To keep a drone's hot motors away from its plastic arms, which soften near 75 °C, each motor plate is held 22 mm above the arm by four of these, 16 in all for the year's one aircraft. With the arm's top as zero, the lower end is bedded in adhesive in a 6.4 mm hole 13 mm deep, and the upper end meets a 2 mm plate held by an M3 x 6 screw from above. Each takes 2.6 N of pull in flight and 0.6 N m when the screw is tightened.

The spacer must carry little heat and must not turn or pull out of plastic. Stainless steel passes about 16 W/m K x 26 mm² / 22 mm = 0.02 W/K; aluminium would pass ten times that. It is turned from 5.5 mm hexagon bar, whose 6.35 mm corners just fit the hole while adhesive fills the space beside the flats.

The hexagon keys the foot against turning. Tightening shears the adhesive by about 600 / (2π x 3.2² x 13) = 0.7 N/mm². Two grooves, 2 mm wide and 4.5 mm across at the bottom, fill with adhesive and lock the foot against pull. The foot's corners are chamfered 0.8 mm to enter the hole.

The M3 thread is 6 mm deep, and the screw uses 4 mm of it. The whole piece is 35 mm long.

The part in FreeCAD (millimetres):

```python
"""Motor spacer."""

import math
import FreeCAD as App
import Part
from FreeCAD import Vector

M3 = 3
PITCH = {M3: 0.5}
DRILL_PAST = 1.3  # a tap drill runs this far past a blind thread
SPACER_AF, SPACER_THREAD = 5.5, 6
FOOT_L = 13
FOOT_CHAMFER = 0.8
KEY_D, KEY_W, KEY_ZS = 4.5, 2, (-10.5, -6.5)
MOTOR_SPACER_H = 22


def tapped(shape, d, depth, top):
    """Cuts a blind thread and its tap drill's run-out, down from the given height."""
    thread = Part.makeCylinder(d / 2, depth, Vector(0, 0, top - depth))
    drill_depth = depth + DRILL_PAST
    drill = Part.makeCylinder((d - PITCH[d]) / 2, drill_depth, Vector(0, 0, top - drill_depth))
    return shape.cut(thread).cut(drill)


def sleeve(outer, bore, height):
    return Part.makeCylinder(outer / 2, height).cut(Part.makeCylinder(bore / 2, height))


SPACER_CORNER = SPACER_AF / 2 / math.cos(math.pi / 6)


def hexagon_bar(low, high):
    corners = [
        Vector(SPACER_CORNER * math.cos(i * math.pi / 3), SPACER_CORNER * math.sin(i * math.pi / 3), low)
        for i in range(6)
    ]
    profile = Part.Face(Part.makePolygon(corners + corners[:1]))
    bar = profile.extrude(Vector(0, 0, high - low))
    return tapped(bar, M3, SPACER_THREAD, high)


def buried_spacer(height):
    """A spacer that stands that high above the frame's top at z = 0."""
    part = hexagon_bar(-FOOT_L, height)
    for z in KEY_ZS:
        part = part.cut(sleeve(2 * SPACER_AF, KEY_D, KEY_W).translated(Vector(0, 0, z)))
    foot = Vector(0, 0, -FOOT_L)
    lead_in = Part.makeCylinder(SPACER_AF, 2 * FOOT_CHAMFER, foot).cut(
        Part.makeCone(SPACER_CORNER - FOOT_CHAMFER, SPACER_CORNER + FOOT_CHAMFER, 2 * FOOT_CHAMFER, foot)
    )
    return part.cut(lead_in)


result = buried_spacer(MOTOR_SPACER_H)
Part.show(result)
```
